Lower body of a small folding camera drone; it carries everything else. Datum in mm: x from the mid-plane, y from midway between front and rear rotors (nose negative), z from the ground.
- Battery pack: 28 wide at the top and 27.7 at the bottom, z 11.45 to 25.9, slides in by hand from the rear to y −2. Its mating plug, 10.2 × 5.2, is centred at z 22.2. Its latch, 12 wide, hooks behind the wall over the door at y 75.9 and reaches up to z 27.25.
- Deck underside z 26.2; screws at (±13.6, −59.2), where it reaches down to z 24.6, and (±19, 42).
- Canopy screws, driven from below: (±17.3, −22), (±24.2, 70.2).
- Rear yoke underside z 39.2; screws at (±24.2, 55.0).
- Rear hinge posts end at z 30.95, each held by a screw from below, at (±36.0, 62.6). Landing load: 15 N upward, 52.9 from the hinge.
- Detent springs, 17.8 long, back onto the hull 8.9 inboard of those hinges.
- Camera trunnions: 4 diameter, y −74, z 19.8, in a bay 39.6 wide. The camera tilts 45° down; at level its two stop lugs, x ±7 to ±10.6, rest on the hull's floor.
- Video board underside z 19; screws at (±18.8, −52.9) and (±18.8, −30.1).
- MicroSD card, 11 × 1: right side, y −39.9, z 20.7.
- Dry use, boards cooled by air; 100,000 a year.

Nearly every neighbour drops in from above, so I make the hull an open tub in ABS, injection moulded with a 1.25 mm skin and a vertical draw. Only the vents, card slot and battery door need slides.

Six screws from below run in tubes of 3.7 mm bore with 1 mm walls, open to the belly. The rear tubes also back the detent springs.

A landing puts 15 N × 52.9 mm = 0.79 N m on a rear hinge. The lug under each post therefore gets a bracket beneath it, and a 3.9 mm spigot locates the post's end.

The trunnion slots are 4.2 mm wide and open upward, so the camera is laid in without tools. Rails leave the pack's narrower bottom 0.35 mm a side and flare toward the door, whose top and side edges have a 0.7 mm lead-in. A notch in the belly lets a fingertip reach the pack. The card slot is a funnel that narrows to a 14.8 × 2.2 mm throat that frames the socket, so a card can't slip past it.

The model, in CadQuery:

```python
"""Hull."""

import math
import cadquery as cq

WALL, SHELL = 1.0, 1.25  # small pieces; hull and canopy
DRAFT = 1.0  # walls
BOSS_DRAFT = 0.6  # bosses, ribs and cores
BODY_PILOT = 1.3
BODY_CLEAR = 1.9
BOSS_D = 3.6
PILOT_GRIP = 3
ROTOR_X, ROTOR_Y = 80, 72
SWEEP = 12  # the open arms lean this far fore and aft
REAR_ARM = 45
REAR_HINGE = (ROTOR_X - REAR_ARM * math.cos(math.radians(SWEEP)), ROTOR_Y - REAR_ARM * math.sin(math.radians(SWEEP)))
CAMERA_Y = -71.5
CAMERA_Z = 17
TRUNNION = (-2.5, 2.8)  # ahead of and above the barrel's middle: the barrel rises as it tilts, and the bezel stays 4 off the ground
TILT_Y, TILT_Z = CAMERA_Y + TRUNNION[0], CAMERA_Z + TRUNNION[1]
SEAM_Z = 35
RIM_Z = 43.1
SKIRT_Z = 42
BUTTON_Y = 19
HULL_Y = (-85, -80, -77, -73, -67, -60, -50, -30, -6)
HULL = [(10, (14, 16.5, 17.8, 19, 20, 20.4, 20.6, 20.8, 21), -4.5, 0.6),  # height, half widths, shift of the tail, wall factor
        (17, (16, 20.6, 22.6, 24.2, 25.3, 25.3, 24.9, 24.2, 24), -0.5, 1.1),
        (27, (17.8, 24.3, 27.1, 29.6, 31.4, 31.3, 29.3, 25.5, 24.3), 0, 1.06),
        (36, (18.8, 26, 29.1, 31.9, 33.6, 33.6, 31.2, 26.1, 24.5), 0.2, 1),
        (46, (19.1, 26.5, 29.7, 32.5, 34.2, 34.2, 31.8, 26.4, 24.7), 0.4, 1)]
HULL_FACETS = [(0, 9), (-0.7, 11.5), (-0.7, 23.9), (0, 24.6), (0.3, 41), (4.4, 52)]  # creases of the side: step, y
HULL_TAIL, HULL_CORNER = 77.5, (9, 4)
BELLY_Z = HULL[0][0]
FLOOR_Z = BELLY_Z + SHELL
DECK_Z = 26.2  # underside
LEDGE_Z = DECK_Z + WALL
YOKE_Z = 39.2
HULL_RIM = [(-90, SEAM_Z), (-68.75, SEAM_Z), (-68.45, LEDGE_Z), (-6.3, LEDGE_Z), (-6, RIM_Z), (10, RIM_Z), (10.2, 44.9), (50.4, 44.9), (50.6, YOKE_Z), (74.4, YOKE_Z), (74.5, SKIRT_Z), (90, SKIRT_Z)]
VENT_Y, VENT_Z, VENT = 3.6, 36.4, (10, 1.8)
FRONT_TUBE, TUBE_BORE = (17.3, -22), 3.7  # screw wells in the belly
POST_PAD, PAD_T = [(7, -63), (19, -63), (20.4, -66.5), (28, -66.5), (28, -58), (26.2, -52), (15.4, -52), (7, -55.5)], 1.6  # under the deck
DECK_SCREWS = [((13.6, -59.2), DECK_Z - PAD_T), ((19, 42), DECK_Z)]  # place and height of the boss
BAY_X, BAY_Y, CHEEK_T = 19.8, -61.6, 1.3  # the camera's bay
KNUCKLE = [(20, 36), (24, 38.8), (29.1, 46.5), (29.1, 72.8), (20, 72.8)]  # the root of a rear arm
CARD_Y, CARD_Z = -39.9, 20.7  # a microSD card (11 x 1) in its push-push socket
CARD_THROAT, CARD_MOUTH = (-22.1, -22.6, 14.8, 2.2), (-27, 17, 8.8)  # a funnel for card and fingertip, whose throat frames the socket: x, width, height
GRIP_NOTCH, DOOR_LEAD = (19, 62.5), 0.7  # width and start of the notch in the belly; chamfer of the battery door
NOSE_Y, NOSE_Z, NOSE_PLAN_R, NOSE_SIDE_R, NOSE_T = -83.6, 35, 110, 40, 1.4
ARM_Z = 27.5
ARM_TOP = 39
RING_Z = 31
COLLAR_D, COLLAR_Z, SPIGOT = 8.6, RING_Z - 0.05, (3.9, 1.2)  # under the ring in the rear arm's root; spigot in the post's free end
SPRING_L = 17.8
SPRING_BACK, SPRING_Z, SPRING_REST, SPRING_WINDOW = 8.9, 31.4, 7.6, 9.2
SPRING_END_PLAY = 0.4
LOW_LUG, LOW_LUG_T = [(-8, -1.2), (-2, -1.2), (-1.6, 3.9), (-7.4, 9.2), (-8, 9.2)], 1.5  # under a rear arm, from its hinge
BRACKET, BRACKET_Z = [(-8, -4.4), (4.5, -4.4, 4.3), (4.5, 2.9, 4.3), (-7, 9.3), (-8, 9.3)], (25.3, ARM_Z - 0.2)  # backs that lug, below the arm's sweep
REAR_TUBES = [(REAR_HINGE[0] - SPRING_BACK - TUBE_BORE / 2 - WALL - 0.06, REAR_HINGE[1] + s * SPRING_REST) for s in (-1, 1)]  # they back the rear springs
TUBES = [(FRONT_TUBE, DECK_Z), *((at, YOKE_Z) for at in REAR_TUBES)]
TRUNNION_D = 4
TILT_LUG, FLEX_SLOT = (7, 10.6, 11.05, 1.8), (13, 1.4, -2)  # x from, x to, reach, thickness; width, height and level of the flat cable's slot
PACK_W, PACK_Y, PACK_Z, PACK_WALL = 28, (-2, 78.4), (11.45, 24.9), 1
PLUG = (10.2, 5.2)
PLUG_Z = 22.2
PLUG_GRIP, PLUG_GRIP_Y = 0.35, PACK_Y[0] - 8  # the recess in each side of the XT30 plug
VIDEO_AT = (0, -41.5, 19)
VIDEO_HOLES = (18.8, 11.4)
LEAN = math.tan(math.radians(DRAFT))
SIDES = (1, -1)


def polar(r, angle):
    return r * math.cos(math.radians(angle)), r * math.sin(math.radians(angle))


def whole(half):
    """A symmetric outline from its +x half; points on the middle line stand once."""
    return [*half, *((-p[0], *p[1:]) for p in half[::-1] if p[0])]


def rect(x0, x1, y0, y1, r=0):
    return [(x0, y0, r), (x1, y0, r), (x1, y1, r), (x0, y1, r)]


def shifted(points, inset):
    """The corners of a polygon whose sides are moved inward."""
    corners = [cq.Vector(*p[:2]) for p in points]
    way = math.copysign(1, sum(a.cross(b).z for a, b in zip(corners, corners[1:] + corners[:1])))
    out = []
    for k, p in enumerate(points):
        a, b = (corners[k] - corners[k - 1]).normalized(), (corners[(k + 1) % len(points)] - corners[k]).normalized()
        at = corners[k] + cq.Vector(0, 0, way).cross(a + b) * (inset / (1 + a.dot(b)))
        radius = max(p[2] - inset * math.copysign(1, way * a.cross(b).z), 0.1) if len(p) > 2 and p[2] else 0
        out.append((at.x, at.y, radius))
    return out


def outline(points, z=0, inset=0):
    """A closed wire through corners (x, y) or (x, y, radius)."""
    points = shifted(points, inset)
    corners, runs = [cq.Vector(x, y, z) for x, y, _ in points], []
    for k, c in enumerate(corners):
        a, b, r = (corners[k - 1] - c).normalized(), (corners[(k + 1) % len(corners)] - c).normalized(), points[k][2]
        half = a.getAngle(b) / 2
        runs.append((c + a * (r / math.tan(half)), c + (a + b).normalized() * (r / math.sin(half) - r), c + b * (r / math.tan(half))) if r else (c,))
    edges = []
    for run, following in zip(runs, runs[1:] + runs[:1]):
        if len(run) > 1:
            edges.append(cq.Edge.makeThreePointArc(*run))
        edges.append(cq.Edge.makeLine(run[-1], following[0]))
    return cq.Wire.assembleEdges(edges)


def loft(wires, ruled=False):
    return cq.Workplane(obj=cq.Solid.makeLoft(wires, ruled))


def prism(points, z0, z1, draft=DRAFT, inset=0):
    """The outline at z0, drawn to z1 and leaning in by the draft."""
    if not draft:
        face = cq.Face.makeFromWires(outline(points, z0, inset))
        return cq.Workplane(obj=cq.Solid.extrudeLinear(face, cq.Vector(0, 0, z1 - z0)))
    return loft([outline(points, z0, inset), outline(points, z1, inset + abs(z1 - z0) * math.tan(math.radians(draft)))], True)


def post(at, root, tip, d, draft=BOSS_DRAFT):
    """A boss or a core pin along z, d across at its tip."""
    high = tip - root
    return cq.Workplane(obj=cq.Solid.makeCone(d / 2 + high * math.tan(math.radians(draft)), d / 2, high, cq.Vector(*at, root), cq.Vector(0, 0, 1)))


def pin(at, z0, z1, d):
    return cq.Workplane("XY", origin=(*at, z0)).circle(d / 2).extrude(z1 - z0)


def pilot(at, mouth, end, d):
    """A hole along z with a lead-in at its mouth; it is straight where it grips, and drafted beyond."""
    r, straight = d / 2, mouth - PILOT_GRIP
    profile = [
        (0, mouth),
        (r + 0.3 * math.tan(math.radians(35)), mouth),
        (r, mouth - 0.3),
        (r, straight),
        (r - (straight - end) * math.tan(math.radians(BOSS_DRAFT)), end),
        (0, end),
    ]
    return cq.Workplane("XZ", origin=(*at, 0)).polyline(profile).close().revolve(360, (0, 0, 0), (0, 1, 0))


def across(points, x0=-70, x1=70):
    """A side view (y, z), drawn along x."""
    return cq.Workplane("YZ", origin=(x0, 0, 0)).polyline(points).close().extrude(x1 - x0)


def spigot(at, root):
    shoulder = root + SPIGOT[1] - 0.2
    return pin(at, root, shoulder, SPIGOT[0]).union(post(at, shoulder, root + SPIGOT[1], SPIGOT[0] - 0.2, 25))


def paired(body):
    """A feature of one side, and its mirror image."""
    return body.mirror("YZ", union=True)


def hull_level(level, inset):
    z, widths, tail, factor = level
    side, rear, end = widths[-1], widths[-1] + HULL_FACETS[-1][0], HULL_TAIL + tail
    half = [(0, HULL_Y[0]), *zip(widths, HULL_Y), *((side + step, y) for step, y in HULL_FACETS), (rear, end - HULL_CORNER[1]), (rear - HULL_CORNER[0], end), (0, end)]
    points = [cq.Vector(x, y, z + inset * (z == BELLY_Z)) for x, y, _ in shifted(whole(half), inset * factor)[1:len(half) - 1]]
    edges, bow = [], len(HULL_Y)
    for s in SIDES:
        run = [cq.Vector(s * p.x, p.y, p.z) for p in points]
        edges.append(cq.Edge.makeSpline(run[:bow], parameters=[y - HULL_Y[0] for y in HULL_Y]))
        edges += [cq.Edge.makeLine(a, b) for a, b in zip(run[bow - 1:], run[bow:])]
    edges += [cq.Edge.makeLine(p, cq.Vector(-p.x, p.y, p.z)) for p in (points[0], points[-1])]
    return cq.Wire.assembleEdges(edges)


def hull_body(inset=0.0):
    levels = [hull_level(level, inset) for level in HULL]
    knuckle = prism(KNUCKLE, ARM_Z + inset, HULL[-1][0] - 0.4, -DRAFT, inset)
    return loft(levels[:2], True).union(loft(levels[1:])).union(paired(knuckle))


def nose_body(inset=0.0):
    """All that lies behind the nose's doubly curved front."""
    centre, r = NOSE_Y + NOSE_PLAN_R, NOSE_SIDE_R - inset
    arc = [cq.Vector(0, NOSE_Y + NOSE_SIDE_R - c, NOSE_Z + s) for c, s in (polar(r, a) for a in range(-60, 61, 10))]
    corners = [arc[-1], cq.Vector(0, -20, arc[-1].z), cq.Vector(0, -20, arc[0].z), arc[0]]
    section = cq.Wire.assembleEdges([cq.Edge.makeSpline(arc), *(cq.Edge.makeLine(a, b) for a, b in zip(corners, corners[1:]))])
    return loft([section.rotate(cq.Vector(0, centre, 0), cq.Vector(0, centre, 1), angle) for angle in range(-40, 41, 8)])


def ahead_of_shells():
    return cq.Workplane("XY", origin=(-50, -130, 2)).box(100, 70, 60, centered=False).cut(nose_body(NOSE_T))


def nose_land(room):
    """Blunts the inner edge of a shell where it meets the nose."""
    mouth = nose_body(NOSE_T + 0.9).faces("<Y").val().intersect(room.val())
    return cq.Workplane("XY").newObject([cq.Solid.extrudeLinear(face, cq.Vector(0, -2, 0)) for face in mouth.Faces()])


def over_hull_rim():
    return across([*HULL_RIM, (90, 70), (-90, 70)]).union(paired(prism(rect(24.8, 40, 70, 80), YOKE_Z, 50, -DRAFT)))


def hull_vents(reach=26):
    return paired(cq.Workplane("YZ", origin=(22, VENT_Y, VENT_Z)).rect(*VENT).extrude(reach - 22).edges("|X").fillet(0.8))


def card_slot(reach=29):
    (inner, neck, *throat), (lip, *mouth) = CARD_THROAT, CARD_MOUTH
    rows = [(inner + 0.3, *throat), (neck, *throat), (lip, *mouth), (-reach, mouth[0] + (lip + reach) * 2 * LEAN, mouth[1] + (lip + reach) * 2 * LEAN)]
    side = cq.Location(cq.Plane.named("YZ"))
    return loft([outline(rect(CARD_Y - w / 2, CARD_Y + w / 2, CARD_Z - h / 2, CARD_Z + h / 2, 0.3), x).moved(side) for x, w, h in rows], True)


def card_housing():
    """The wall round the card's funnel, which reaches in to the socket's mouth."""
    x, half, top = CARD_THROAT[0], CARD_MOUTH[1] / 2 + WALL, CARD_Z + CARD_THROAT[3] / 2 + 0.9
    roof = (
        cq.Workplane("XZ", origin=(0, CARD_Y, 0))
        .polyline([(x + 1, 12), (x + 1, top - 0.9), (x - 3.6, top + 3.1), (-30, top + 3.1), (-30, 12)])
        .close()
        .extrude(12, both=True)
    )
    return prism(rect(-29, x, CARD_Y - half, CARD_Y + half), 14, DECK_Z, BOSS_DRAFT).intersect(roof)


def battery_door(reach=82):
    """With a lead-in at its lintel and its sides."""
    half, top, skin = PACK_W / 2 + 0.3, PACK_Z[1] + PACK_WALL + 0.25, HULL_TAIL - 0.1
    rows = [(70, 0), (skin - DOOR_LEAD, 0), (skin + 0.3, DOOR_LEAD + 0.3), (reach, DOOR_LEAD + 0.3 + (reach - skin) * LEAN)]
    front = cq.Location(cq.Plane.named("XZ"))
    return loft([outline(rect(-half - flare, half + flare, FLOOR_Z, top + flare), -y).moved(front) for y, flare in rows], True)


def camera_bay():
    return prism(rect(-BAY_X + 0.1, BAY_X - 0.1, -95, BAY_Y - 0.1), BELLY_Z - 1, DECK_Z + 1, -BOSS_DRAFT)


def knuckle_windows():
    x, y = REAR_HINGE
    return paired(prism(rect(x - 9, x - 5, y - SPRING_WINDOW / 2, y + SPRING_WINDOW / 2), ARM_Z + SHELL + 0.05, YOKE_Z + 1, -DRAFT))


def over_low_lug(z):
    x, y = REAR_HINGE
    return prism(rect(x - 7.4, x + 6, y - SPRING_WINDOW / 2 + 0.1, y + LOW_LUG[-1][1] + 0.1), z, YOKE_Z + 1, -DRAFT)


def video_screws():
    """Those of the +x side."""
    return [(VIDEO_AT[0] + VIDEO_HOLES[0], VIDEO_AT[1] + s * VIDEO_HOLES[1]) for s in SIDES]


def make_hull():
    inside, low = hull_body(WALL * 0.3), FLOOR_Z - 0.4
    hx, hy = REAR_HINGE
    hull = hull_body().cut(hull_body(SHELL)).cut(nose_land(hull_body(SHELL - 0.04)))

    # Camera bay: cheeks with slots for the trunnions, and a back wall with notches for the flat cable and the stop lugs
    cheeks = prism(rect(-BAY_X - CHEEK_T - 0.25, BAY_X + CHEEK_T + 0.25, -84, BAY_Y + CHEEK_T + 0.25), BELLY_Z, DECK_Z, BOSS_DRAFT)
    hull = hull.union(cheeks.intersect(inside)).cut(camera_bay())
    slot = TRUNNION_D / 2 + 0.1
    trunnion_slot = (
        cq.Workplane("YZ", origin=(-BAY_X - 2, 0, 0))
        .moveTo(TILT_Y - slot, TILT_Z)
        .threePointArc((TILT_Y, TILT_Z - slot), (TILT_Y + slot, TILT_Z))
        .lineTo(TILT_Y + slot + 0.2, DECK_Z + 1)
        .lineTo(TILT_Y - slot - 0.2, DECK_Z + 1)
        .close()
        .extrude(2 * BAY_X + 4)
    )
    hull = (
        hull.cut(trunnion_slot)
        .cut(prism(rect(-TILT_LUG[1], TILT_LUG[1], BAY_Y - 1, BAY_Y + 3), CAMERA_Z + FLEX_SLOT[2] - FLEX_SLOT[1], DECK_Z + 1, -DRAFT))
        .cut(paired(prism(rect(TILT_LUG[0] - 0.5, TILT_LUG[1] + 0.5, BAY_Y - 1, BAY_Y + 3), FLOOR_Z, DECK_Z + 1, -DRAFT)))
        .cut(prism(rect(-BAY_X - 3, BAY_X + 3, min(y for _, y in POST_PAD) - 0.2, BAY_Y + 3), DECK_Z - PAD_T - 0.1, DECK_Z + 1, -DRAFT))
    )

    # Tubes for the body screws, and bosses for deck and video board
    for at, top in TUBES:
        hull = hull.union(paired(post(at, BELLY_Z, top, TUBE_BORE + 2 * WALL)).intersect(inside))
        hull = hull.cut(paired(pin(at, top - 2, top, BODY_CLEAR)))
    for at, top in (*DECK_SCREWS, *((at, VIDEO_AT[2]) for at in video_screws())):
        hull = hull.union(paired(post(at, low, top, BOSS_D)).intersect(inside))
        hull = hull.cut(paired(pilot(at, top, FLOOR_Z + 1, BODY_PILOT)))
    hull = hull.union(paired(prism(rect(20, 26, BUTTON_Y - 0.8, BUTTON_Y + 0.8), low, DECK_Z, BOSS_DRAFT)).intersect(inside))  # they carry the deck under the button

    # Battery rails, end stops and the plug's cradle, whose front ribs stand in the plug's recesses
    near, far, front = PACK_W / 2 + 0.2, PACK_W / 2 + 1.55, PACK_Y[0] - 0.02
    rail = [(near, 58), (near + 1.8, 68), (far + 1.8, 68), (far, 58), (far, front - 1.4), (10, front - 1.4), (10, front), (near, front)]
    hull = hull.union(paired(prism(rail, low, FLOOR_Z + 2, BOSS_DRAFT)))
    runner = across([(front, low), (front, PACK_Z[0] - 0.02), (66, PACK_Z[0] - 0.02), (69.5, low)], 11, 12)
    hull = hull.union(paired(runner))
    for y, top in ((PACK_Y[0] - 2.5, PLUG_Z + 2), (PLUG_GRIP_Y, PLUG_Z)):
        hull = hull.union(prism(rect(-6.7, 6.7, y - 0.8, y + 0.8), low, top, BOSS_DRAFT))
    hull = hull.union(prism(rect(-0.8, 0.8, PACK_Y[0] - 12, PACK_Y[0] - 2.5), low, PLUG_Z + 1, BOSS_DRAFT))
    for half, y0, y1 in ((PLUG[0] / 2 + 0.02, PACK_Y[0] - 5, PACK_Y[0]), (PLUG[0] / 2 - PLUG_GRIP + 0.02, PACK_Y[0] - 10.3, PACK_Y[0] - 4)):
        hull = hull.cut(prism(rect(-half, half, y0, y1), PLUG_Z - PLUG[1] / 2, DECK_Z, -BOSS_DRAFT))
    hull = hull.cut(battery_door())
    hull = hull.cut(prism(rect(-GRIP_NOTCH[0] / 2, GRIP_NOTCH[0] / 2, GRIP_NOTCH[1], 90, 3), BELLY_Z - 1, FLOOR_Z + 0.1, 0))
    hull = hull.union(card_housing().intersect(inside))

    # Knuckles: a window for spring and wires, ledges and end stops for the spring, and the lower lug of the hinge
    hull = hull.union(paired(prism(rect(hx - 8, hx - 6.4, hy, hy + 12), ARM_Z, YOKE_Z + 0.5).intersect(over_low_lug(ARM_Z))))
    hull = hull.cut(knuckle_windows())
    for (x, y), s in zip(REAR_TUBES, (-1, 1)):
        ledge = prism(rect(x + 2, hx - 7, y - s * 1.6, y + s * 2.3), low, SPRING_Z - 0.1, BOSS_DRAFT)
        stop = prism(rect(x + 1.6, hx - 7, hy + s * (SPRING_L / 2 + SPRING_END_PLAY - 0.2), hy + s * (SPRING_L / 2 + 1.9)), low, YOKE_Z, BOSS_DRAFT)
        hull = hull.union(paired(ledge).intersect(inside)).union(paired(stop).intersect(inside))
    for lug in (
        prism(LOW_LUG, BRACKET_Z[1] - 0.3, ARM_Z + LOW_LUG_T, 0),
        prism(BRACKET, *BRACKET_Z[::-1], 2),
        prism(rect(-8, -6.95, BRACKET[0][1] - 0.4, BRACKET[-1][1] + 0.3), ARM_Z + 0.1, BRACKET_Z[0] - 0.1, 2),
    ):
        hull = hull.union(paired(lug.translate((hx, hy, 0))))
    hull = (
        hull.union(paired(post(REAR_HINGE, BRACKET_Z[1] - 0.5, COLLAR_Z, COLLAR_D - 0.05)))
        .union(paired(spigot(REAR_HINGE, COLLAR_Z)))
        .cut(paired(post(REAR_HINGE, BRACKET_Z[0], COLLAR_Z - WALL, TUBE_BORE)))
        .cut(paired(pin(REAR_HINGE, ARM_Z, ARM_TOP, BODY_CLEAR)))
    )

    # The screw wells, which open to the belly
    for at, top in TUBES:
        hull = hull.cut(paired(post(at, BELLY_Z - 1, top - WALL, TUBE_BORE)))
    return hull.cut(hull_vents()).cut(card_slot()).cut(over_hull_rim()).cut(ahead_of_shells())


result = make_hull()
```
